The robot's battery slides in lengthwise on a bench, and we need something to guide it from above and from both sides. Take the base plate's top as zero height, and measure from the battery's centre.

The pack is 165 wide, 290 long and 100 high, weighs 6 kg, and lies from 74 to 174 mm up. It needs 1 mm of play at each side and on top. The bench's side walls are 2 mm steel with outer faces 83.5 mm either side of centre, ending 74 mm up. Each has two M4 nuts, 58 mm up and 33 mm fore and aft of centre.

An electronics tray lies 179 mm up, and cables pass 90 mm out on both sides. If the robot is laid on its side, the pack leans on your part with 59 N. Dry, indoors. 2,000 a year.

The pack needs a tunnel 167 mm wide with its roof 175 mm up. One strip bent to an upside-down U does this with two bends: 2 mm DC01, laser cut and zinc plated. Its roof ends at 177 mm, 2 mm under the tray, and its legs at 85.5 mm, clear of the cables.

The legs run down outside the bench's walls to 50 mm, which gives 24 mm of overlap and 8 mm of metal below the screw centres. The strip is 90 mm long, so 12 mm remains beyond each hole centre.

With the robot on its side, suppose one leg takes the whole 59 N at the pack's mid-height, 66 mm above the screws. That is 3,900 N mm. Across the holes 81 mm of width is left, so the stress is 3,900 / (81 × 2² / 6) = 72 MPa, about half the lowest yield of DC01.

The 4.5 mm holes leave play for lining the tunnel up with the pack.

The part in CadQuery (millimetres):

```python
"""Battery strap. A loose tunnel that guides the battery."""

import cadquery as cq

SIDES = (-1, 1)
CLEAR = {3: 3.4, 4: 4.5, 5: 5.5, 6: 6.6, 8: 9}
HATCH_Z = 126
PLATE_Z = 50
PLATE_T = 4
PLATE_TOP = PLATE_Z + PLATE_T
BATTERY = (165, 290, 100)
BATTERY_Z = HATCH_Z + 2
BATTERY_PLAY = 1
BATTERY_TOP = BATTERY_Z + BATTERY[2]
BATTERY_TRAY_T = 2
BENCH_HALF = BATTERY[0] / 2 + BATTERY_PLAY


def both(*points):
    """Each point on the left, then on the right."""
    return [(s * p[0], *p[1:]) for s in SIDES for p in points]


STRAP_H, STRAP_HOLES = BATTERY_TOP + BATTERY_PLAY - PLATE_TOP, both((33, BATTERY_Z - PLATE_TOP - 16))  # (y, z) in the bench's walls


def tunnel(half, top, radius):
    """A block from the strap's feet to the top, with its upper long edges rounded."""
    foot = STRAP_HOLES[0][1] - 8
    return (
        cq.Workplane("XY", origin=(0, 0, foot))
        .box(2 * half, 90, top - foot, centered=(True, True, False))
        .edges("|Y and >Z")
        .fillet(radius)
    )


outside = BENCH_HALF + BATTERY_TRAY_T
holes = cq.Workplane("YZ").pushPoints(STRAP_HOLES).circle(CLEAR[4] / 2).extrude(outside, both=True)

result = (
    tunnel(outside, STRAP_H + BATTERY_TRAY_T, 2 * BATTERY_TRAY_T)
    .cut(tunnel(BENCH_HALF, STRAP_H, BATTERY_TRAY_T))
    .cut(holes)
)
```
